Inside a robot's forearm, a thin stainless tube guards the cables through a spinning shaft. This piece fixes the tube's end to the wall of the wrist fork, so that the tube turns with the fork.

- Tube: 19.05 mm outside, 0.9 mm wall, 208 mm long behind this piece. Its end may stand a little proud of this piece.
- Shaft: it spins round the tube with a bore of 21 mm, as far as 70 mm behind this piece. The tube must not touch it.
- Wall: flat, with a 19.5 mm bore for the tube and two M3 threads opposite each other on a 29 mm circle.
- Round it, screw heads leave a free circle of 39 mm.
- Load: the light twist of a cable coil, back and forth for the robot's life.
- It must not work loose, and can't be reached without dismantling the wrist.
- 1,500 a year.

A clamp or glued collar could creep under a twist that never stops reversing, so I weld the tube in. That calls for stainless steel like the tube's, here 304, and a disc thick enough not to burn or warp beside a 0.9 mm wall: 3.04 mm.

The bore is 19.2 mm, which gives 0.15 mm of play for sliding the tube in before welding. In a disc of 3.04 mm, that play would let the tube lean by 3.5 mm at the shaft's far end, where it has 1 mm of room all round. So a jig holds the tube square to the disc during welding, within 0.3 mm over those 70 mm. The tube stands 1.5 mm proud, so the bead lies on the open face and the disc sits flat on the wall. The outside is 37 mm, 1 mm clear of the neighbouring screw heads all round. Two 3.4 mm holes on the 29 mm circle leave about 2 mm between the M3 heads and the tube for the bead. The two screws are set in thread locker, so that the twist can't work them loose. The disc is laser-cut and tumbled, then passivated together with its tube.

The model, in CadQuery:

```python
"""Sleeve flange."""

import cadquery as cq

HATCH_SHEET = 3.04
CLEARANCE = {2.5: 2.9, 3: 3.4, 4: 4.5, 5: 5.5, 6: 6.6, 12: 13.5}
SLEEVE_4 = (17.25, 19.05, 208, 29)  # tube 3/4 inch x 0.9: bore, outside, length behind its flange, span of the flange's screws

_, outside, _, span = SLEEVE_4

result = (
    cq.Workplane("XY")
    .circle(span / 2 + 4)
    .circle((outside + 0.15) / 2)
    .pushPoints([(span / 2, 0), (-span / 2, 0)])
    .circle(CLEARANCE[3] / 2)
    .extrude(HATCH_SHEET)
)
```
